- Pivot for one end of a folding wing on a small quadcopter; two per hinge, eight per craft, 800,000 a year.
- Datum: the hinge's middle, distances along its axis.
- The wing's plastic knuckle has a 1.48 mm bore through two cheeks, from 1.5 to 2.6 mm and from 11 to 14.5 mm. The pin must stay fast in it.
- The lid's lug, from 14.7 to 18 mm, turns on the pin in a 1.6 mm eye.
- Between the cheeks a spring coil surrounds one pin of each hinge; its bore shrinks to 1.9 mm when wound.
- Motor wires cross inside 1.5 mm, so nothing may enter there.
- Load: about 3 N across the pin at the lug.
- Pushed in from outside by hand tool; a repairer must be able to pull it out again.

At 800,000 a year a headed wire pin is the natural choice: C10C steel, formed in one blow with no turning.

The shank is 1.5 mm, so it is 0.02 mm tight in the wing and 0.1 mm free in the lug, and the wound spring still clears it. A smooth shank alone does not surely stay fast: a moulded bore that comes out 0.03 mm large leaves it 0.01 mm loose, and the pin can work out in flight. So a straight knurl, 1.56 mm over the crests, is rolled on from 4 to 7 mm below the head; this bites in the outer cheek, by 0.05 mm even in that large bore, and still passes through the lug's eye. Strength is no issue: 3 N acting 1.9 mm from the cheek gives 5.7 N mm, or about 17 MPa in bending.

The shank is 16.6 mm long. With the head's underside at 18.3 mm, the tip ends at 1.7 mm, inside the inner cheek and 0.2 mm short of the wires. That also leaves 0.3 mm between head and lug, where nippers can get hold. The hand tool must set this gap: pushed home against the lug, the pin would reach 1.4 mm, 0.1 mm into the wires' space. A recess 0.8 mm deep in the tool's nose takes the head and the gap, and its rim stops on the lug. That recess is asked of the tool's designer; the model below is the pin alone. The head is 2.2 mm across and 0.5 mm high. The tip tapers to 0.9 mm over 0.6 mm so that it finds the second cheek.

CAD program (CadQuery, mm):

```python
"""Hinge pin. Headed pin, tight in the wing's knuckle and free in the cap's lug. Origin: under its head."""

import cadquery as cq

PIN, PIN_LENGTH, PIN_HEAD, PIN_HEAD_H, PIN_POINT = 1.5, 16.6, 2.2, 0.5, 0.3
KNURL, KNURL_FROM, KNURL_TO, KNURL_GROOVES = 1.56, 4, 7, 24  # over its crests; from and to below the head, in the wing's outer cheek

PIN_OUTLINE = ((0, -PIN_LENGTH), (PIN / 2 - PIN_POINT, -PIN_LENGTH), (PIN / 2, 2 * PIN_POINT - PIN_LENGTH),
               (PIN / 2, -KNURL_TO), (KNURL / 2, -KNURL_TO), (KNURL / 2, -KNURL_FROM), (PIN / 2, -KNURL_FROM), (PIN / 2, 0), (PIN_HEAD / 2, 0),
               (PIN_HEAD / 2, PIN_HEAD_H - 0.2), (PIN_HEAD / 2 - 0.2, PIN_HEAD_H), (0, PIN_HEAD_H))

pin = cq.Workplane("XZ").polyline(PIN_OUTLINE).close().revolve(360, (0, 0, 0), (0, 1, 0))

# straight knurl: its grooves go as far below the shank as its crests stand above
grooves = (
    cq.Workplane("XY")
    .workplane(offset=-KNURL_TO)
    .polarArray(KNURL / 2, 0, 360, KNURL_GROOVES)
    .polygon(4, 2 * (KNURL - PIN))
    .extrude(KNURL_TO - KNURL_FROM)
)

result = pin.cut(grooves)
```
